- Holds a fixed camera in the nose of a toy drone. Datum: lens axis and the camera's front plane; depth runs backward; mm.
- Camera module: 6.5 × 6.5 × 2.7, front at depth 2.8, with a 4.6 barrel reaching forward. It is glued in. Its flat cable leaves at the top, at depth 5.2, and loops back at up to 7.2 above the axis.
- A decorative rim, 18 × 9.2, and a face are glued on at depth 1.8. The face has two 1.2 pins at 6.3 either side of the axis, 1.2 long.
- The drone's body has an opening 18.5 wide, with a brow 10.6 above the axis. Behind the brow a rib of the body reaches down to 9.05. The nose must look closed below that height.
- Two upright slots in the body, 1.1 wide at the floor and widening upward by 0.6° a side, centred on depth 5.3, reach out to 10.9 either side. They are closed at 1.9 above the axis and open at the top; the housing drops in and is cemented.
- No load beyond its own weight and knocks. Dry use. 100,000 a year.

Cementing into the body and glueing the rim both suit ABS. An open back lets a plain two-part injection mould form the housing and lets the module go in from behind.

It is a box with 1.0 mm walls, up to 1.4 mm in the curve of the hood, from depth 1.8 to 5.8 mm. Its front wall sets the module at depth 2.8 mm, and two ribs 6.7 mm apart centre the 6.5 mm module sideways. A 4.8 mm hole passes the barrel, and two 1.4 mm holes take the pins of the face.

Above the lens the front curves back into a hood that rises 9.0 mm over the axis and fills the nose up to the body's rib. An ear on each side, 1.0 mm thick, reaches out to 10.4 mm and drops into its slot with 0.05 mm a side for cement at the floor and 0.10 mm at the ear's top. The slot's floor sets the camera's height.

The part in CadQuery (millimetres):

```python
"""Camera housing. The origin is on the lens axis, in the camera's front plane; z runs back and y runs down.
BELLY_Z, CAMERA_Z, HOOD_TOP, EAR_Z0 and EAR_Z1 are heights over the ground on which the drone stands."""

import cadquery as cq

WALL = 1.0
DRAFT = 1.0
RIB_DRAFT = 0.6
PLAY = 0.1
BELLY_Z = 5
CAMERA_W, CAMERA_H, CAMERA_R = 18, 9.2, 1.2
CAMERA_Z = BELLY_Z + CAMERA_H / 2
RIM_DEPTH = 1.8
CAMERA_DEPTH = 5.8
HOOD_TOP = 18.6
EAR_X = 10.4
EAR_Z0 = 11.5
EAR_Z1 = 16.7
FACE_PIN_X, FACE_PIN_D = 6.3, 1.2
BARREL_D = 4.6
MODULE_W = 6.5


def camera_skin(inset=0.0):
    """A box that grows toward the back, with a rounded hood that fills the nose."""
    front, back, hood = RIM_DEPTH + inset, CAMERA_DEPTH + inset, CAMERA_Z - HOOD_TOP + inset
    top, bottom = -CAMERA_H / 2 + 0.1 + inset, CAMERA_H / 2 - inset
    side = (
        cq.Workplane("YZ")
        .moveTo(top, front)
        .lineTo(bottom - 0.1, front)
        .lineTo(bottom, back)
        .lineTo(hood, back)
        .lineTo(hood + 0.02, CAMERA_DEPTH - 1.1 + 0.9 * inset)
        .radiusArc((top, front), -6)
        .close()
        .extrude(12, both=True)
    )
    outline = cq.Sketch().rect(CAMERA_W - 2 * inset, 20).vertices().fillet(CAMERA_R - inset / 2)
    prism = (
        cq.Workplane("XY", origin=(0, bottom - 9.98, back))
        .placeSketch(outline)
        .extrude(front - back, taper=DRAFT)
    )
    return side.intersect(prism)


def camera_ears():
    return (
        cq.Workplane("XY", origin=(0, CAMERA_Z - (EAR_Z0 + EAR_Z1) / 2, CAMERA_DEPTH))
        .rect(2 * EAR_X, EAR_Z1 - EAR_Z0)
        .extrude(-WALL, taper=DRAFT)
    )


def pins(points, tip_d, z0, z1, angle=RIB_DRAFT):
    """Round core pins from their root at z0 down to their tip at z1."""
    return (
        cq.Workplane("XY", origin=(0, 0, z1))
        .pushPoints(points)
        .circle(tip_d / 2)
        .extrude(z0 - z1, taper=-angle)
    )


hollow = camera_skin(WALL).faces("<Z").edges().fillet(0.25)

# locate the module
rib_x = MODULE_W / 2 + PLAY + 1.2 / 2
ribs = (
    cq.Workplane("XY", origin=(0, 0, RIM_DEPTH + 0.5))
    .pushPoints([(-rib_x, 0), (rib_x, 0)])
    .rect(1.2, 4)
    .extrude(CAMERA_DEPTH - 1 - (RIM_DEPTH + 0.5), taper=DRAFT)
)

result = (
    camera_skin()
    .union(camera_ears())
    .cut(hollow)
    .union(ribs)
    .cut(pins([(0, 0)], BARREL_D + 2 * PLAY, CAMERA_DEPTH, RIM_DEPTH - 0.5))
    .cut(pins([(-FACE_PIN_X, 0), (FACE_PIN_X, 0)], FACE_PIN_D + 2 * PLAY, CAMERA_DEPTH, RIM_DEPTH - 0.5))
)
```
